To thread new wire into a bench stripping machine, the operator turns a hand control through 200°, and a cam behind the front plate lifts the feed roller. The control's shaft runs in an 8 mm bronze bush that fills the 10 mm plate, and drives the cam's 8 mm bore from 10.6 to 24 mm behind the plate's front face, where two M4 set screws press on it at 18 mm, one of them square to the direction in which the control points. Around the bush lies a 0.5 mm legend plate with a 15 mm hole, which must not be rubbed, and the space in front is free within 25 mm of the axis. Turning takes an estimated 1 N m, the cam pushes sideways with about 1 / 0.0085 = 120 N, and two controls a machine make 800 a year, handled daily indoors.

Two fingers must give 1 N m and see at a glance where the cam stands, so the grip is a narrow blade across a disc. The blade is 35 mm long and needs a pair of forces of 1,000 / 35 = 29 N. It extends 6 mm past the 29 mm disc at one end only, and that end is the pointer. It sweeps a radius of 20.7 mm, inside the free 25.

The knob is one piece of C360 brass, which cuts easily and takes chrome well. Stem and disc are turned, then the blade, 5 mm thick and 9 mm high, is milled from a flange left for it. Radii of 3 mm at its foot and 1.5 mm on top suit the fingers.

A 14 mm boss seats on the plate inside the legend's hole and holds the disc 1 mm off, 0.5 mm clear of the legend.

The stem is 7.95 mm thick and 24 mm long, with a flat for one of the set screws. The cam bends it with 120 × 9 / 49 = 22 MPa, which is little for brass.

CAD program (build123d, mm):

```python
"""Lift knob. Its blade points along x, and its stem runs down z through the plate."""

from build123d import *

SIDES = (-1, 1)  # of the blade
RUN = 0.05  # off a shaft or slide that runs
EDGE = 0.5  # chamfer on turned edges and at the mouth of a seat
BUSH_BORE = 8
SHAFT_FLAT = 0.5
FLAT_L = 6
KNOB_D = 29
LIFT_DISC = 6
KNOB_BOSS, KNOB_STAND = 14, 1  # each knob seats on the mechanism plate, clear of the legend plate
LIFT_BLADE_L, LIFT_BLADE_W, LIFT_BLADE_H, LIFT_BLEND, LIFT_ROUND = 35, 5, 9, 3, 1.5
CAM_Y = (12, 24)


def span(size, middle=0):
    return middle - size / 2, middle + size / 2


def mid(ends):
    return (ends[0] + ends[1]) / 2


def size(ends):
    return abs(ends[1] - ends[0])


CUT = Mode.SUBTRACT


def block(x, y, z, mode=Mode.ADD):
    with Locations((mid(x), mid(y), mid(z))):
        Box(size(x), size(y), size(z), mode=mode)


def turned(*steps, mode=Mode.ADD):
    """Cylinders on the z axis, each as (diameter, from, to)."""
    for diameter, *ends in steps:
        with Locations((0, 0, mid(ends))):
            Cylinder(diameter / 2, size(ends), mode=mode)


def rims(part, diameter, *heights):
    """The circular edges of that diameter at those heights."""
    return [e for e in part.edges().filter_by(GeomType.CIRCLE) if abs(2 * e.radius - diameter) < 1e-3 and any(abs(e.arc_center.Z - z) < 1e-3 for z in heights)]


def flat(diameter, ends, angle=0):
    with Locations(Rot(0, 0, angle)):
        block((diameter / 2 - SHAFT_FLAT, diameter), span(diameter), ends, CUT)


face = KNOB_STAND + LIFT_DISC
with BuildPart() as knob:
    turned((KNOB_D, KNOB_STAND, face + LIFT_BLADE_H))
    with BuildSketch(Plane.YZ):
        with Locations(*[(side * (KNOB_D + LIFT_BLADE_W) / 2, face + LIFT_BLADE_H) for side in SIDES]):
            RectangleRounded(KNOB_D, 2 * LIFT_BLADE_H, LIFT_BLEND)
    extrude(amount=KNOB_D, both=True, mode=CUT)
    block((0, LIFT_BLADE_L - KNOB_D / 2), span(LIFT_BLADE_W), (face, face + LIFT_BLADE_H))
    fillet(knob.edges().filter_by(Axis.X).group_by(Axis.Z)[-1], LIFT_ROUND)
    turned((KNOB_BOSS, 0, KNOB_STAND), (BUSH_BORE - RUN, -CAM_Y[1], 0))
    chamfer(rims(knob, BUSH_BORE - RUN, -CAM_Y[1]), EDGE)
    flat(BUSH_BORE, span(FLAT_L, -mid(CAM_Y)), 90)

result = knob.part
```
